An infrared distance sensor has to be carried at the nose of a small classroom robot, on two upright M3 screws 37 mm apart whose threads end 23.4 mm above the deck. The sensor's two ears have 3.2 mm holes, also 37 mm apart; their centres belong 21.3 mm above the deck, with the backs of the ears 10 mm ahead of the uprights and leaning back 4 degrees. Between the ears its body is 29.5 mm wide and 13 mm high, and reaches 4.1 mm behind them. A ribbon cable 20.3 mm wide and 1.3 mm thick rises with its middle 4 mm behind the uprights. In a collision the sensor is pushed straight back with 70 N. The robot is used indoors, and 3,000 brackets are needed a year.

Two sets of holes, one upright and one nearly level, call for a bent sheet. I cut a flat bar from 1.5 mm steel by laser and bend two tabs up by 94 degrees in one stroke; the extra 4 degrees aim the sensor.

The bar lies across both uprights between thin nuts, so its height can be set. The tabs are 7 mm wide and stand 30 mm apart, so the 29.5 mm body hangs between them. A notch 24 mm wide at the back leaves about 1.4 mm to the ribbon.

The ear holes sit 4.5 mm above the underside, just clear of the bend, to keep the lever short. With 35 N on each tab, 35 × 3.75 mm on a 7 x 1.5 mm section gives 50 MPa, far below yield. So close to the bend, a hole cut in the flat would distort, so these are drilled and tapped M3 after bending. Blackening protects the steel indoors.

The model, in build123d:

```python
"""Ranger bracket, for the infrared distance sensor.

The origin is on the bar's underside, midway between the uprights and 16.8 mm above the deck; the robot's nose is toward -y.
RANGER_Y and UPRIGHT_Y are counted from the robot's axle, RANGER_Z and BRACKET_Z from the deck.
"""

import math
from build123d import *

M3 = 3.0
M3_CLEAR = 3.2
SIDES = (-1, 1)
SHEET_T = 1.5
BEND_R = 1
BEND_OUTSIDE = BEND_R + SHEET_T
RANGER_Y, RANGER_Z = -90.5, 21.3
RANGER_LIFT = 4  # degrees above the nose-down deck, so that its beam runs level over the whole 1.5 m
EAR_X = 18.5
UPRIGHT_Y = -80.5
BRACKET_Z, BRACKET_TAB_W, BRACKET_CORNER_R = 16.8, 7, 2.5
BRACKET_FRONT, BRACKET_BACK, RIBBON_NOTCH = -5, 4.5, (24, 2)  # from the uprights; the notch's width, and its floor


def both(point):
    return [(side * point[0], point[1]) for side in SIDES]


def slope(angle):
    return math.tan(math.radians(angle))


EAR_FACE = Plane((0, RANGER_Y - UPRIGHT_Y, RANGER_Z - BRACKET_Z), x_dir=(1, 0, 0), z_dir=(0, -1, slope(RANGER_LIFT)))
EAR_RISE = (RANGER_Z - BRACKET_Z - BEND_OUTSIDE - BEND_OUTSIDE * math.sin(math.radians(RANGER_LIFT))) / math.cos(math.radians(RANGER_LIFT))  # from the bend to the hole
BEND_Y = EAR_FACE.from_local_coords((0, -EAR_RISE, -BEND_OUTSIDE)).Y


def bracket_plan(tab_end):
    """The bar with its two tabs lying flat, out to y = tab_end; it clears the ranger's body in front and the ribbon behind."""
    length, forward = BRACKET_BACK - tab_end, (Align.CENTER, Align.MAX)
    with BuildSketch() as plan:
        with Locations(*both((EAR_X, BRACKET_BACK))):
            RectangleRounded(BRACKET_TAB_W, length, BRACKET_CORNER_R, align=forward)
        with Locations((0, BRACKET_BACK)):
            Rectangle(2 * EAR_X, BRACKET_BACK - BRACKET_FRONT + SHEET_T, align=forward)
        with Locations((0, BRACKET_FRONT)):
            RectangleRounded(2 * EAR_X - BRACKET_TAB_W, length, SHEET_T / 2, align=forward, mode=Mode.SUBTRACT)
        with Locations((0, RIBBON_NOTCH[1])):
            RectangleRounded(RIBBON_NOTCH[0], length, SHEET_T / 2, align=(Align.CENTER, Align.MIN), mode=Mode.SUBTRACT)
        with Locations(*both((EAR_X, 0))):
            Circle(M3_CLEAR / 2, mode=Mode.SUBTRACT)
    return plan.sketch


with BuildPart() as bend:
    with BuildSketch(Plane.XZ.offset(-BEND_Y)):
        with Locations(*both((EAR_X, SHEET_T / 2))):
            Rectangle(BRACKET_TAB_W, SHEET_T)
    revolve(axis=Axis((0, BEND_Y, BEND_OUTSIDE), (-1, 0, 0)), revolution_arc=90 + RANGER_LIFT)
with BuildPart() as bracket:
    extrude(bracket_plan(2 * BEND_Y), SHEET_T, dir=(0, 0, 1))
    split(bisect_by=Plane.ZX.offset(BEND_Y))
    add(bend.part)
    with BuildSketch(EAR_FACE) as tabs:
        with Locations(*both((EAR_X, -EAR_RISE))):
            Rectangle(BRACKET_TAB_W, EAR_RISE + BRACKET_TAB_W / 2, align=(Align.CENTER, Align.MIN))
        fillet(tabs.vertices().group_by(Axis.Y)[-1], BRACKET_CORNER_R)
        with Locations(*both((EAR_X, 0))):
            Circle(M3 / 2, mode=Mode.SUBTRACT)
    extrude(amount=-SHEET_T)

result = bracket.part
```
